This part guides and seals a shock's 16 mm rod where it leaves the oil-filled tube. Heights are from the upper face of the snap ring that supports it: the ring's bore is 43.6 mm, and the tube's is 47 mm, narrowing to 46 between 36.5 and 37.5. For service the part must push in 6 mm to bare the ring, which must never close under load. It carries a 16 × 18 × 15 bush, a 16 × 24 × 5 rod seal, a 16 × 22 × 3 wiper and a 42 × 2.5 O-ring. At full extension, a 34 mm washer on the rod arrives at 34.5 and must land on a rubber ring, 36.4 × 26 × 6. Oil at 75 bar, or the washer, loads it with up to 11.5 kN. Mud waits outside; 400 a year.

I turn this from 6061 bar, with every seat round the one axis. From below come the wiper in its closed groove, the bush from 4 to 19 mm, then the rod seal in a 24 mm pocket. A washer under a small snap ring keeps the seal down.

A 43.4 mm step reaches 1.5 mm down inside the supporting ring, leaving 0.1 mm a side, so the ring can't close while the part sits on it. The shoulder around the step has about 221 mm² on the ring, allowing for the ring's gap, or 52 MPa at 11.5 kN.

The rubber sits on a floor at 28.5 mm, behind a 1 mm lip, and stands 3 mm proud to meet the washer at 34.5. The body is 31.5 mm high. Its last millimetre tapers to 45.9 mm to match the tube's narrowing, which gives the 6 mm of push for service.

The model, in FreeCAD:

```python
"""Seal head."""

import FreeCAD as App
import Part
from FreeCAD import Vector

BORE = 46
MOUTH = 47
STEP_L = 1
SLIP = 0.1
GLAND = {1: (0.8, 1.5), 1.5: (1.2, 2), 2: (1.6, 2.65), 2.5: (2, 3.15)}  # O-ring cord: depth and width of its groove
RING_GROOVE = 48.2
RING_T = 1.5
RING_W = 2.3
RING_TRAP = RING_GROOVE - 2 * RING_W - 2 * SLIP  # the step then stands inside the supporting ring, which cannot close under load
EYE_GROOVE = 26.8
EYE_SLOT = 1.3
GUIDE_H, GUIDE_SEAL, BUSH_D, BUSH_L, CUP_D, CUP_W, WIPER_D, WIPER_W, WIPER_AT = 31.5, 21, 18, 15, 24, 5.5, 22, 3, -0.5
RUBBER_D = 36
RUBBER_RECESS = 3
RETAINER_D = 26
RETAINER_T = 1
RETAINER_AT = 24.5
LIP = 1  # height and width of the lips that keep wiper and top-out rubber in their grooves
ROD_D = 16


def section(*corners):
    """A half section to revolve. Each corner is (diameter, z) or (diameter, z, chamfer)."""
    points = [Vector(d / 2, 0, z) for d, z, *_ in corners]
    outline = []
    for i, (point, (_, _, *size)) in enumerate(zip(points, corners)):
        if size:
            for neighbour in (points[i - 1], points[(i + 1) % len(points)]):
                outline.append(point + (neighbour - point).normalize() * size[0])
        else:
            outline.append(point)
    return Part.Face(Part.makePolygon(outline + [outline[0]]))


def disc(diameter, z, width):
    return Part.makeCylinder(diameter / 2, width, Vector(0, 0, z))


d, hole, floor, cup = MOUTH - SLIP, ROD_D + 0.4, GUIDE_H - RUBBER_RECESS, RETAINER_AT - CUP_W
rubber_lip, wiper_lip = RUBBER_D - 2 * LIP, WIPER_D - 2 * LIP
guide = section(
    (wiper_lip, -RING_T, 0.3), (RING_TRAP, -RING_T, 0.3), (RING_TRAP, 0), (d, 0), (d, GUIDE_H - STEP_L), (BORE - SLIP, GUIDE_H),
    (rubber_lip, GUIDE_H, 0.4), (rubber_lip, floor), (RETAINER_D, floor), (RETAINER_D, RETAINER_AT), (CUP_D, RETAINER_AT, 0.4), (CUP_D, cup),
    (BUSH_D, cup, 0.3), (BUSH_D, cup - BUSH_L), (hole, cup - BUSH_L), (hole, WIPER_AT + WIPER_W), (wiper_lip, WIPER_AT + WIPER_W),
).revolve(Vector(0, 0, 0), Vector(0, 0, 1), 360)

depth, width = GLAND[2.5]
gland = disc(MOUTH, GUIDE_SEAL, width).cut(disc(MOUTH - 2 * depth, GUIDE_SEAL, width))
guide = guide.cut(gland)
guide = guide.cut(disc(RUBBER_D, floor, RUBBER_RECESS - LIP))
guide = guide.cut(disc(EYE_GROOVE, RETAINER_AT + RETAINER_T, EYE_SLOT))
guide = guide.cut(disc(WIPER_D, WIPER_AT, WIPER_W))

result = guide.removeSplitter()
Part.show(result)
```
